This part carries the magnets of a six-pole servo motor on its shaft and closes their magnetic circuit. Take its middle as datum.
- Shaft: 28.04 mm seat reaching 16 mm behind the middle, then 27.9 mm. An 8 mm wide key stands 3 mm out of it, from 16 mm in front of the middle to 29 mm behind.
- Magnets: four rings of six, inside radius 30 mm, each 28 mm wide and 29.8 mm long, on 30 mm pitch. Seen from the keyway, the rings are turned by -7.5, -2.5, 2.5 and 7.5 degrees. They are glued and must be held to these places. Gap field about 0.9 T.
- A balancing plate presses into each end with a spigot 46.08 mm across and 5 mm long.

Peak torque is 30 Nm and speed 3,500 rpm. Low mass helps acceleration. 2,000 a year.

The magnets need iron behind them, so the sleeve is mild steel, turned from hollow bar to 60 x 120 mm. Half a pole's flux passes through the wall: 14 mm x 0.9 T over 7 mm is 1.8 T. More bore would saturate it, so the ends are bored to 46 mm and no further. That saves 0.7 kg against a plain 28 mm bore, and the same bores take the balancing plates.

Only a hub 32 mm long in the middle grips the shaft, with 0.04 mm of interference. If the key took all 30 Nm, it would push with 2,140 N on 28 x 3 mm, or 26 MPa.

Twenty-four holes, 2 mm wide and 3 mm deep, take pins that stand in the gaps between magnets. They are placed from the keyway, so each ring gets its own angle without a gluing jig. Chamfers at both ends lead the plates in.

CAD program (OpenSCAD, mm):

```openscad
// Rotor sleeve.

$fn = 180;

LEAD_IN = 0.5;
KEY_W = 8;
STACK_L = 120;
POLES = 6;
MAGNET_RINGS = 4;
SKEW_STEP = 5;
RING_L = STACK_L / MAGNET_RINGS;
// a pin between neighbours sets pole pitch and skew from the keyway
MAGNET_PIN = [2, 6];  // diameter, length
MAGNET_PIN_SUNK = 3;
SLEEVE_D = 60;
SLEEVE_BORE = 46;
SLEEVE_HUB_L = 32;
SLEEVE_KEYWAY = 17.3;
KEY_PLAY = 0.02;
CORE_D = 28;
eps = 0.01;

// From the keyway to the middle of a magnet.
function pole_angle(ring, pole) =
    pole * 360 / POLES + (ring - (MAGNET_RINGS - 1) / 2) * SKEW_STEP;

// Upper half of the section, as [diameter, z] points.
half = [
    [SLEEVE_D, STACK_L / 2 - LEAD_IN],
    [SLEEVE_D - 2 * LEAD_IN, STACK_L / 2],
    [SLEEVE_BORE + 2 * LEAD_IN, STACK_L / 2],
    [SLEEVE_BORE, STACK_L / 2 - LEAD_IN],
    [SLEEVE_BORE, SLEEVE_HUB_L / 2],
    [CORE_D + 2, SLEEVE_HUB_L / 2],
    [CORE_D, SLEEVE_HUB_L / 2 - 1]
];

module body() {
    rotate_extrude()
        polygon(concat(
            [for (p = half) [p[0] / 2, p[1]]],
            [for (i = [len(half) - 1 : -1 : 0]) [half[i][0] / 2, -half[i][1]]]
        ));
}

module keyway() {
    translate([0, -(KEY_W + KEY_PLAY) / 2, -SLEEVE_HUB_L / 2 - eps])
        cube([SLEEVE_KEYWAY, KEY_W + KEY_PLAY, SLEEVE_HUB_L + 2 * eps]);
}

module pin_holes() {
    for (ring = [0 : MAGNET_RINGS - 1], pole = [0 : POLES - 1])
        rotate([0, 0, pole_angle(ring, pole + 0.5)])
            translate([SLEEVE_D / 2 - MAGNET_PIN_SUNK, 0, (ring + 0.5) * RING_L - STACK_L / 2])
                rotate([0, 90, 0])
                    cylinder(d = MAGNET_PIN[0], h = MAGNET_PIN_SUNK + eps, $fn = 96);
}

difference() {
    body();
    keyway();
    pin_holes();
}
```
